A motor's front bearing, 25 × 32 × 4 mm, sits in an aluminium housing and must not move along its axis when a gear pushes it with up to 130 N. Its outer ring, whose bore is Ø29.6, stands 0.15 mm proud of the housing's face. Three M3 threads lie round it on Ø41. A hub of Ø27.2 turns through the middle, and a rotor of Ø60 spins 3.3 mm in front of the bearing; nothing may touch either. We need 450 of the part that holds the bearing in, each year.

A flat ring is enough. It is laser cut from 2.5 mm 6061 sheet, then drilled and countersunk in a jig.

The bore is Ø30.2. It laps the bearing's outer ring by 0.9 mm, stays off the inner ring and leaves the turning hub 1.5 mm all round. Because the bearing stands 0.15 mm proud, the screws press the cap on the bearing before it can meet the housing, so the ring is truly clamped.

Screw heads would foul the rotor, so they are countersunk flush: 1.7 mm deep in 2.5 mm of sheet. That leaves 0.8 mm to the rotor. The outside is Ø51, which keeps 1.6 mm of metal beyond the heads.

The model, in CadQuery:

```python
"""Large bearing cap."""

import cadquery as cq

CLEAR = {3: 3.4, 4: 4.5, 5: 5.5, 6: 6.6, 8: 9}
SUNK_HEAD = {3: 6.72, 5: 11.2, 6: 13.44}
CAP_T, CAP_LAP, CAP_SCREWS = 2.5, 0.9, (0, 120, 240)  # a cap clamps the front bearing's outer ring on its shoulder

bearing = 32
cap_circle = bearing + 9

bore, outer = bearing - 2 * CAP_LAP, cap_circle + 10
cap = (
    cq.Workplane("XY")
    .circle(outer / 2)
    .circle(bore / 2)
    .extrude(CAP_T)
    .faces(">Z")
    .workplane(origin=(0, 0, CAP_T))
    .polarArray(cap_circle / 2, CAP_SCREWS[0], 360, len(CAP_SCREWS))
    .cskHole(CLEAR[3], SUNK_HEAD[3], 90)
)

result = cap
```
